A hydraulic ram lifts a fork frame by pushing up under a ledge on its upright heel plate. I need that ledge. The force reaches 9.8 kN at the relief valve.

Measure from the heel plate's front face and top edge. The ram's axis is 32 mm ahead of the face. Its ball seat, a ring 17 mm in outside diameter, presses upward at 8 mm below the top edge. An M5 screw comes down from above into the ram's head to keep the two together.

Two gussets, 10 mm thick, are welded to the heel plate below the ledge, with their middles 35 mm to each side of the ram and 48 mm long at the top. At full lift a cover is only 4 mm above the top edge, so nothing may stand above that edge. A cross wall is 70 mm ahead of the face.

Each truck has two rams, which makes 600 ledges a year. Indoor use.

Height is what is scarce: the ledge has 8 mm between the ball seat and the top edge. So it is an 8 mm plate of S355, laser cut, with its top flush with the heel plate. The M5 screw is countersunk for the same reason.

It is 80 mm wide, which brings its sides flush with the gussets' outer faces, and 52 long, 4 mm past their ends for a weld. The two free corners are rounded by 3 mm.

The worst place is across the screw hole, midway between the gussets, 60 mm apart. The ram pushes the ledge up off them, so fillet welds along their inner faces must hold it down. Taken as a strip that is merely hinged at those welds, it bends with 4.9 kN x 25.75 mm = 126 N m. With the countersink's full width taken out, about 41 mm of plate remains, and that gives 290 MPa against a yield of 355. The welds to gussets and heel plate hold its edges, so the true figure is lower.

The model, in FreeCAD:

```python
"""Saddle: the ledge that the ram pushes up. x = 0 is the heel plate's front face, and the ram lies toward -x; z = 0 is the ledge's underside, 8 mm below the top edge.
RAM_X alone counts from the heel plate's rear face."""

import FreeCAD as App
import Part
from FreeCAD import Vector

HEEL_T = 10
RAM_X = -42
SADDLE_T = 8
SADDLE_L = 52
SADDLE_W = 80
CLEAR = {3: 3.4, 4: 4.5, 5: 5.5, 6: 6.6, 8: 9, 10: 11}


def sunk_holes(shape, places, d, depth):
    """Clearance holes, countersunk for ISO 10642."""
    for p in places:
        shape = shape.cut(Part.makeCylinder(CLEAR[d] / 2, depth, p - Vector(0, 0, depth)))
        shape = shape.cut(Part.makeCone(d / 2, 1.12 * d, 0.62 * d, p - Vector(0, 0, 0.62 * d)))
    return shape


saddle = Part.makeBox(SADDLE_L, SADDLE_W, SADDLE_T, Vector(-SADDLE_L, -SADDLE_W / 2, 0))
corners = [
    e for e in saddle.Edges
    if abs(e.CenterOfMass.x + SADDLE_L) < 1e-6 and abs(e.CenterOfMass.z - SADDLE_T / 2) < 1e-6
]
saddle = saddle.makeFillet(3, corners)
saddle = sunk_holes(saddle, [Vector(RAM_X + HEEL_T, 0, SADDLE_T)], 5, SADDLE_T)

result = saddle
Part.show(result)
```
